- Carries an ultrasonic head on a stand's rod; slides, swings and clamps. Datum: rod axis and the arm's underside.
- Rod: 16 mm, steel.
- Loose ring holding the head: axis 126 mm from the rod. Foot 70 mm across up to 28 mm high, then 78 mm; its 94 mm flange rests at 34 mm and ends at 40 mm. It lifts out upward and must not tip or slide out sideways.
- Clamp: a threaded bush, 14 mm long, cuts its own M12 thread in an 11 mm hole. Its axis crosses the rod's, square to the arm, 20 mm up. It is pushed outward with up to 1,250 N.
- Brake for the loosened arm: O-ring 15.3 x 2.4 mm on the rod.
- Load: 50 N down on the head.
- Every gram counts: the stand's tilt has no margin with 1.1 kg for arm, ring and head.
- 1,500 a year; wiped with 70% ethanol.

Acetal slides on steel without grease, bears ethanol and has about half the density of aluminium, which helps the stand's tilt. The arm is 40 mm thick, too heavy a section to mould evenly, so it is milled from plate.

The rod's bore is 16.25 mm. Between its lead-ins it guides over 34 mm, so the play lets the arm tilt by only 0.4 degrees. A groove 20.1 mm across leaves the O-ring 2.05 mm of room, a squeeze of 15%.

At 46 mm wide, the arm has 14.9 mm beside the bore, enough for the 14 mm bush. The bush's outer thread spreads 1,250 N over π x 12 x 14 = 528 mm², or 2.4 MPa.

The ring's flange lies in a 94.4 mm seat and its foot in a 70.4 mm ledge, 7 mm high. Held at two heights, it cannot tip. The head's front is open over 58 mm, less than the ring's 70 mm foot, so the ring cannot slide out there.

CAD program (OpenSCAD, mm):

```openscad
// Holder arm.

$fn = 96;
eps = 0.01;

ARM_H = 40;
ARM_W = 46;
ARM_REACH = 126;
ARM_TAIL = 26;
HEAD_D = 100;
HEAD_BLEND = 30;
TAIL_R = 8;
ARM_EDGE_R = 1;
GAP_W = 58;
ROD_MOUTH = [19.5, 60];  // diameter, angle
RING_D = 94;
RING_T = 6;
RING_PLAY = 0.4;
HEAD_BORE = 90;
LEDGE_D = 80;
LEDGE_H = 7;
LEDGE_SLOPE = 4;
RING_BODY_D = 70;
ROD_BORE = 16.25;
INSERT_HOLE = 11;
DRAG_GROOVE = [20.1, 3.2];  // diameter, width
DRAG_Z = 8;

HEAD_FN = 180;
EDGE_FN = 24;

// Revolves corners [diameter, z] about z.
module turned(corners) {
    rotate_extrude()
        polygon([for (c = corners) [c[0] / 2, c[1]]]);
}

// Two edge rounds, one above the other, at distance x from the axis.
module edge_rounds(x) {
    for (z = [ARM_EDGE_R, ARM_H - ARM_EDGE_R])
        translate([x, z])
            circle(ARM_EDGE_R, $fn = EDGE_FN);
}

// Disc of the arm's height with rounded rims.
module rounded_disc(r) {
    rotate_extrude()
        hull() {
            square([r - ARM_EDGE_R, ARM_H]);
            edge_rounds(r - ARM_EDGE_R);
        }
}

// Cutter for a hollow blend, flared at both ends to round the edges it leaves.
module blend_cutter(r) {
    rotate_extrude()
        difference() {
            translate([0, -eps])
                square([r + ARM_EDGE_R, ARM_H + 2 * eps]);
            hull()
                edge_rounds(r + ARM_EDGE_R);
        }
}

// Material between the head and the straight sides of the arm.
module neck() {
    blend_y = ARM_W / 2 + HEAD_BLEND;
    blend_x = sqrt(pow(HEAD_D / 2 + HEAD_BLEND, 2) - pow(blend_y, 2)) - ARM_REACH;
    difference() {
        linear_extrude(ARM_H)
            polygon([[-ARM_REACH, 0], [blend_x, -blend_y], [blend_x, blend_y]]);
        for (y = [-blend_y, blend_y])
            translate([blend_x, y, 0])
                blend_cutter(HEAD_BLEND, $fn = 120);
    }
}

module arm_body() {
    translate([-ARM_REACH, 0, 0])
        rounded_disc(HEAD_D / 2, $fn = HEAD_FN);
    hull()
        for (x = [-ARM_REACH, ARM_TAIL - TAIL_R], y = [-1, 1])
            translate([x, y * (ARM_W / 2 - TAIL_R), 0])
                rounded_disc(TAIL_R);
    neck();
}

module head_cut() {
    seat = RING_D + RING_PLAY;
    guide = RING_BODY_D + RING_PLAY;
    turned([
        [0, -eps], [guide, -eps], [guide, LEDGE_H], [LEDGE_D, LEDGE_H],
        [LEDGE_D + 2 * LEDGE_SLOPE, LEDGE_H + LEDGE_SLOPE],
        [HEAD_BORE, LEDGE_H + LEDGE_SLOPE],
        [HEAD_BORE, ARM_H - RING_T], [seat, ARM_H - RING_T],
        [seat, ARM_H + eps], [0, ARM_H + eps]
    ], $fn = HEAD_FN);
    translate([-HEAD_D, -GAP_W / 2, -eps])
        cube([HEAD_D, GAP_W, ARM_H + 2 * eps]);
}

// Rod bore, countersunk at both ends.
module rod_cut() {
    mouth_h = (ROD_MOUTH[0] - ROD_BORE) / 2 / tan(ROD_MOUTH[1] / 2);
    turned([
        [0, -eps], [ROD_MOUTH[0], -eps], [ROD_MOUTH[0], 0],
        [ROD_BORE, mouth_h], [ROD_BORE, ARM_H - mouth_h],
        [ROD_MOUTH[0], ARM_H], [ROD_MOUTH[0], ARM_H + eps], [0, ARM_H + eps]
    ]);
}

difference() {
    arm_body();
    translate([-ARM_REACH, 0, 0])
        head_cut();
    rod_cut();
    translate([0, 0, DRAG_Z])
        cylinder(d = DRAG_GROOVE[0], h = DRAG_GROOVE[1], center = true);
    translate([0, 0, ARM_H / 2])
        rotate([90, 0, 0])
            cylinder(d = INSERT_HOLE, h = ARM_W);
}
```
